Overflow water from an incubator's reservoir must reach a drain at the back while the chamber's CO2, at up to 100 Pa above the room, stays in. Taking heights from the floor and distances backward from the overflow's axis, the part starts in a stainless boss with a 12 mm bore, open downward from 104 to 95 mm high, and ends in a compression fitting for 12 mm tube, 104 mm high, whose mouth is at 169 mm and which takes 14 mm of tube; the cabinet's bottom plate, 72 to 75 mm high, has a slot 18 mm wide from −9 to 57 mm, and nothing may hang lower than the raised feet, at 22 mm. A stuck inlet valve can send 1.4 L/min through it, condensate also runs into it, and we build 400 a year.

Standing water is the simplest gas seal, so the drain dips and rises again. The whole path is one bent tube of stainless 304, 12 mm outside and 10 mm inside. Its only joints are the weld to the boss and the fitting. It is passivated after welding.

The run to the back lies at 104 mm, so water stands up to the bottom of its bore, at 99 mm. The top of the bore in the dip is at 39 mm. That makes a seal of 60 mm, or 0.06 × 1,000 × 9.81 = 590 Pa, nearly six times the chamber's 100 Pa.

Such a depth does not fit above the bottom plate, so the dip goes through the slot. Bends of 24 mm radius, twice the tube, set the legs 48 mm apart and leave 3 mm round them in the slot. The lowest point is 28 mm above the floor.

At 1.4 L/min the water moves at 23 cm³/s / 0.79 cm² = 0.3 m/s, which the bore passes easily.

The part in CadQuery (millimetres):

```python
"""Trap. P-trap with a 60 mm seal. The first fill is poured until it runs over; it hangs in room air, below the chamber's dew point, so condensate keeps it full. Z is the height above the floor; Y runs backward from the cabinet's front face, which puts the overflow's axis at Y = 570."""

import cadquery as cq

DEPTH = 737
DRAIN_X = 314
OVERFLOW_AT = (-DRAIN_X, 570)
OVERFLOW_BORE = 10
TRAP_D, TRAP_R, TRAP_Z, OUTFALL_Z, TAIL_Y = 12, 24, (58, 100), 104, DEPTH + 16  # tube, bend radius, ends of the first leg

y, (low, top), r = OVERFLOW_AT[1], TRAP_Z, TRAP_R
path = (
    cq.Workplane("YZ")
    .moveTo(y, top)
    .lineTo(y, low)
    .threePointArc((y + r, low - r), (y + 2 * r, low))
    .lineTo(y + 2 * r, OUTFALL_Z - r)
    .tangentArcPoint((y + 3 * r, OUTFALL_Z), relative=False)
    .lineTo(TAIL_Y, OUTFALL_Z)
)

result = (
    cq.Workplane("XY", origin=(0, y, top))
    .circle(TRAP_D / 2)
    .circle(OVERFLOW_BORE / 2)
    .sweep(path)
)
```
